Each end housing of a chemical pump needs a cover that keeps acid fumes off the moving parts and comes off for service; it bears no pressure, and 2,000 are made a year. It closes a rim with rounded ends, 215 x 61 mm, on a soft gasket, with M4 threads at 26 mm to each side and 42 mm above and below the centre, and at 103 mm above and below on the centre line. Counted outward from the cover's seating face, a yoke 186 x 25 mm comes out to 5.25 mm, and on the centre a nut and stud within a 20 mm circle come out to 20.25 mm.

PP withstands acid fumes and moulds cheaply at this volume, so the cover needs no coating.

Most of it is shallow: 9 mm high with a 2.5 mm wall, which clears the yoke by 1.25 mm. Only the nut and stud need more, so a round cap, 29 mm across and 24 mm high, rises at the centre and clears the stud by the same amount. A cover of full height all over would use more plastic for nothing.

Walls stay near 2.5 mm throughout, so they cool evenly. The sides draft 3° and the cap 1.5°. At the six screws the wall dips into notches 10 mm wide, open to the outside, with 2.5 mm lugs under the heads, so short screws reach the rim.

A flat of 8 x 3 mm on one long side takes the gate, where its mark does not touch the gasket face.

The model, in CadQuery:

```python
"""Cover. x to the rear."""

from math import radians, tan
import cadquery as cq

EDGE = 0.5
M4_CLEAR = 4.5
DRAFT = 1.5
FLANGE_T = 13
HOUSING_W = 64
HOUSING_H = 218
HOUSING_L = 69
COVER_H, COVER_WALL, COVER_R, COVER_DRAFT, COVER_LUG, NOTCH_D = 9, 2.5, 3.5, 3, 2.5, 10
CAP_D, CAP_H = 29, 24
LAND_W, LAND_H = 8, 3  # the flat on the rear wall at which the gate is cut off, above the gasket
SCREW_IN = 4.5
SCREW_UP = 42
PARTING = FLANGE_T - EDGE
TAPER = 2 * (HOUSING_L - PARTING) * tan(radians(DRAFT))
RIM_W, RIM_H = HOUSING_W - TAPER, HOUSING_H - TAPER
SIDES = (1, -1)
COVER_HOLES = [(a * round(RIM_W / 2 - SCREW_IN), b * SCREW_UP) for a in SIDES for b in SIDES]
COVER_HOLES += [(0, s * round(RIM_H / 2 - SCREW_IN)) for s in SIDES]

pillar = cq.Solid.makeCone(NOTCH_D / 2 + COVER_WALL - EDGE, NOTCH_D / 2 + COVER_WALL, COVER_H)
room = (
    cq.Workplane("XY")
    .slot2D(RIM_H - 2 * COVER_WALL, RIM_W - 2 * COVER_WALL, 90)
    .extrude(COVER_H - COVER_WALL, taper=COVER_DRAFT)
    .faces(">Z")
    .edges()
    .fillet(COVER_R - COVER_WALL)
    .cut(cq.Workplane("XY").pushPoints(COVER_HOLES).eachpoint(lambda loc: pillar.moved(loc)))
    .union(
        cq.Workplane("XY")
        .circle(CAP_D / 2 - COVER_WALL)
        .extrude(CAP_H - COVER_WALL, taper=DRAFT)
    )
)
room = room.edges(cq.selectors.BoxSelector((-1, -1, 1), (1, 1, COVER_H))).fillet(COVER_R + COVER_WALL)
room = room.faces(">Z").edges().fillet(COVER_R - COVER_WALL)

cover = (
    cq.Workplane("XY")
    .slot2D(RIM_H, RIM_W, 90)
    .extrude(COVER_H, taper=COVER_DRAFT)
    .faces(">Z")
    .edges()
    .fillet(COVER_R)
    .union(
        cq.Workplane("XY")
        .box(COVER_WALL / 2, LAND_W, LAND_H, centered=(False, True, False))
        .translate((RIM_W / 2 - COVER_WALL / 2, 0, 0))
    )
    # room for the shaft nut at the end of the stroke
    .union(cq.Workplane("XY").circle(CAP_D / 2).extrude(CAP_H, taper=DRAFT))
)
cover = cover.edges(cq.selectors.BoxSelector((-1, -1, 1), (1, 1, CAP_H + 1))).fillet(COVER_R)
cover = cover.cut(room)
for x, y in COVER_HOLES:
    outward = cq.Plane(origin=(x, y, COVER_LUG), xDir=(x, 0 if x else y, 0), normal=(0, 0, 1))
    notch = (
        cq.Workplane(outward)
        .center(NOTCH_D, 0)
        .slot2D(3 * NOTCH_D, NOTCH_D)
        .extrude(COVER_H, taper=-COVER_DRAFT)
    )
    cover = cover.cut(notch)
cover = cover.cut(
    cq.Workplane("XY").pushPoints(COVER_HOLES).circle(M4_CLEAR / 2).extrude(COVER_LUG)
)

result = cover
```
